- 120 a year, four in each gripper.
- Corner member of a 70 x 70 mm gripper box. It joins the top plate to the floor and holds the edges of two side walls.
- Datum: the box's centre line; this corner is at (35, 35).
- Top plate and floor: 110 mm apart, each with a countersunk M3 screw at (28.5, 28.5) that enters the post by about 6 mm. The plates' corners have a 6 mm radius.
- Walls: 2 mm thick, outer faces 34 mm from the centre line. They slide in lengthwise before the top goes on, and their edges reach to 25.3 mm from the centre line.
- Load: the wrist's 25 N m at peak bends the box, which pulls or pushes a post with up to about 310 N, when the box is turned so that it bends over a diagonal.
- Handled often, near fruit and moisture.

310 N is nothing for a metal bar, so the screws and the wall slots set the section. I saw 12 mm square 6061-T6 bar to 110 mm, which needs no tool and is nearly the finished shape.

Each end is tapped M3, 7 mm deep, for the 6 mm of screw. The hole sits 0.5 mm inward of the bar's middle.

Two slots run the full length, so the walls drop in from the open end and need no screws. They are 2.2 mm wide for the 2 mm sheet and 2.5 mm deep. That leaves 0.2 mm beyond each wall's edge and a 0.9 mm lip outside it. The lip is thin, but it only keeps a wall from falling out.

The outer edge is rounded to 6 mm, in line with the plates' corners, so stems slide over it. Each lip, though, stands 1 mm out from its wall, and a square edge there could catch a stem or scratch a hand. Both lips' outer edges are therefore rounded to 0.4 mm along their length, which leaves 0.5 mm of the lip's 0.9 mm flat, before the post is anodised. Anodising finishes it.

The model, in CadQuery:

```python
"""Box post. A corner of the box, drawn in its +x +y place, with a slot for each wall."""

import cadquery as cq

BOX = 70
BOX_H = 110
POST = 12
POST_ROUND = 6
LIP_ROUND = 0.4  # the lips stand out from the walls, where stems and hands pass
WALL_T = 2
WALL_INSET = 1
SLOT_DEPTH = 2.5
POST_AT = BOX / 2 - POST / 2 - 0.5
PITCH = {3: 0.5}


def tapped(m, depth, over=0.5):
    """A blind hole down -z from the origin. A tapped hole is drawn at its major diameter."""
    core, deep = m - PITCH[m], depth + 3 * PITCH[m]
    return (
        cq.Workplane("XZ")
        .polyline([
            (0, over),
            (m / 2, over),
            (m / 2, -depth),
            (core / 2, -depth),
            (core / 2, -deep),
            (0, -deep - 0.3 * core),
        ])
        .close()
        .revolve(360, (0, 0), (0, 1))
    )


def block(x0, x1, y0, y1, z0, z1):
    return cq.Workplane("XY").box(x1 - x0, y1 - y0, z1 - z0, centered=False).translate((x0, y0, z0))


WALL_AT = BOX / 2 - WALL_INSET

outer, inner = BOX / 2, BOX / 2 - POST
bit = tapped(3, 7)

result = (
    block(inner, outer, inner, outer, 0, BOX_H)
    .edges("|Z and >X and >Y").fillet(POST_ROUND)
    .edges("|Z and ((>X and <Y) or (<X and >Y))").fillet(LIP_ROUND)
    .cut(block(inner - 1, inner + SLOT_DEPTH, WALL_AT - WALL_T - 0.1, WALL_AT + 0.1, 0, BOX_H))
    .cut(block(WALL_AT - WALL_T - 0.1, WALL_AT + 0.1, inner - 1, inner + SLOT_DEPTH, 0, BOX_H))
    .cut(bit.translate((POST_AT, POST_AT, BOX_H)))
    .cut(bit.rotate((0, 0, 0), (1, 0, 0), 180).translate((POST_AT, POST_AT, 0)))
)
```
